Each arm of a spraying drone ends in a cast box that holds the motor's speed controller. The motor stands on the box's lid. Design the seal between box and lid; with four arms on 2,000 aircraft, that is 8,000 a year.

Datum: rotor axis, x along the arm, mm. The box's top edge is 2.5 wide and runs from x -78 to 47 and y -26 to 26, with 3 mm outer corners. Six screws hold the lid, at (-26, ±27), (20, ±27) and (-73, ±21). The first four stand in 10 mm bosses, the other two in 8.6 mm ones. Round each screw is a raised land, 6.2 across and 0.8 high, on which the lid seats metal to metal.

The rotor pulls up with as much as 260 N, and that must not pass through the seal. Rain, hosing, warm electronics.

The lands already set a gap of 0.8 mm, so the seal only has to fill it. Flat EPDM sheet 1 mm thick is squeezed by a fifth, stands weather and heat, and needs no mould: a steel-rule die cuts the outline and all the holes in one stroke.

The band follows the edge of the box and is 3 mm wide, half a millimetre more than the wall beneath it. At each screw it widens into a ring that covers the boss, 10.4 mm across at the four larger ones and 9.8 mm at the other two. Water that creeps down a screw is stopped there as well.

The ring's hole is 6.6 mm, so the rubber lies 0.2 mm clear of the land before the lid goes on. Squeezed from 1 to 0.8 mm it keeps its volume: a ring 1.9 mm wide grows to about 2.4 mm, some 0.24 mm on each side. It then touches the land's flank, but it bulges at half its height and only as the lid comes down on the land, so it stays off the top. If it crept on top, the lid would rest on rubber and the motor could rock.

CAD program (FreeCAD, mm):

```python
"""Lid gasket."""

import FreeCAD as App
import Part
from FreeCAD import Vector

BASE_X = (-78, 47)
BASE_W = 52
CLAMP_SCREWS = [(x, y) for x in (-26, 20) for y in (-27, 27)]
LID_SCREWS = [(-73, -21), (-73, 21)]
LID_GASKET = 1
LAND_D = 6.2
CLAMP_BOSS_D = 10
LID_BOSS_D = 8.6


def oblong(x0, x1, y0, y1, radius):
    """A plate of the gasket's thickness with rounded corners."""
    box = Part.makeBox(x1 - x0, y1 - y0, LID_GASKET, Vector(x0, y0, 0))
    corners = [e for e in box.Edges if e.BoundBox.ZLength > LID_GASKET / 2]
    return box.makeFillet(radius, corners)


(x0, x1), half = BASE_X, BASE_W / 2
part = oblong(x0, x1, -half, half, 3)
part = part.cut(oblong(x0 + 3, x1 - 3, 3 - half, half - 3, 2))
for places, d in ((CLAMP_SCREWS, CLAMP_BOSS_D + 0.4), (LID_SCREWS, LID_BOSS_D + 1.2)):
    bosses = [Part.makeCylinder(d / 2, LID_GASKET, Vector(x, y, 0)) for x, y in places]
    holes = [Part.makeCylinder(LAND_D / 2 + 0.2, LID_GASKET, Vector(x, y, 0)) for x, y in places]
    part = part.fuse(bosses).removeSplitter().cut(holes)

result = part.removeSplitter()
Part.show(result)
```
